- Holds the lower front corner of a robot's side panel against its frame.
- Datum: top of the 3 mm steel floor plate, at the plate's outer edge.
- The panel is 2 mm thick and lies against the plane of that edge. Its 4.5 mm hole is 6 mm above the datum and takes an M4 × 8 button-head screw from outside.
- The floor plate is welded and painted with the rest of the frame.
- An ultrasonic sensor sits behind and above: 7 mm of depth is free inward from the panel, and 13 mm of height.
- Toward the robot's front, the plastic shell of its nose leaves 7 mm free from the hole's centre.
- Load: knocks and pulls on the panel's corner, about 100 N.
- Dry indoor use; the panel comes off for wheel changes.
- 600 a year.

The screw must be removable from outside, with a sensor close behind, so I want the thread in the piece itself and no nut. The floor plate is mild steel and gets welded anyway; a small block of S235, laser-cut and welded to its edge, joins that step and is painted with it. An M4 tap, run through after painting, clears the thread.

I make it 5 mm thick. An M4 × 8 screw reaches 6 mm past the 2 mm panel, so it fills the whole thread and stands 1 mm out behind, inside the 7 mm that are free. Five millimetres is more than one screw diameter of thread, ample for 100 N.

The block is 12 mm wide and 12 mm high, which leaves 1 mm under the sensor. The tapped hole is centred 6 mm up. The two top corners are rounded at 3 mm.

At 14 mm wide, its front end would take up all of the 7 mm that the nose's shell leaves, with no play for welding. Twelve leaves 1 mm to the shell, and 4 mm of steel on each side of the hole.

The 2 mm behind it and the 1 mm ahead of it are too little for a fillet weld, and a bead outside would hold the panel off. So the lower outer edge has a 2 mm × 45° bevel along its whole length, milled after cutting, then filled with weld and ground flush. Both ends of the block are alike, so it serves either side of the robot with its bevel outward. A pull of 100 N, 6 mm up, bends the weld with 600 N·mm. At 12 mm long and 2 mm deep, its section modulus is 12 × 2² / 6 = 8 mm³, so it bears 75 MPa, a third of the 235 MPa at which S235 yields.

The part in CadQuery (millimetres):

```python
"""Panel tab. Welded on the floor's edge, for the screw in a side panel's front corner.

It stands on the floor plate's top at z = 0, with the plate's outer edge at x = 5.
"""

import cadquery as cq

PANEL_CORNER, PANEL_TAB, TAB_BEVEL = (-143, 34), (5, 12, 12), 2
FLOOR_Z = 25
FRAME_T = 3
DECK = FLOOR_Z + FRAME_T

t, width, height = PANEL_TAB
tab = (
    cq.Workplane("XY")
    .box(t, width, height, centered=(False, True, False))
    .edges("|X and >Z")
    .fillet(3)
    # the lower outer edge makes room for the weld, which is ground flush under the panel
    .edges("|Y and >X and <Z")
    .chamfer(TAB_BEVEL)
    .faces(">X")
    .workplane(origin=(t, 0, PANEL_CORNER[1] - DECK))
    .hole(4)
)

result = tab
```
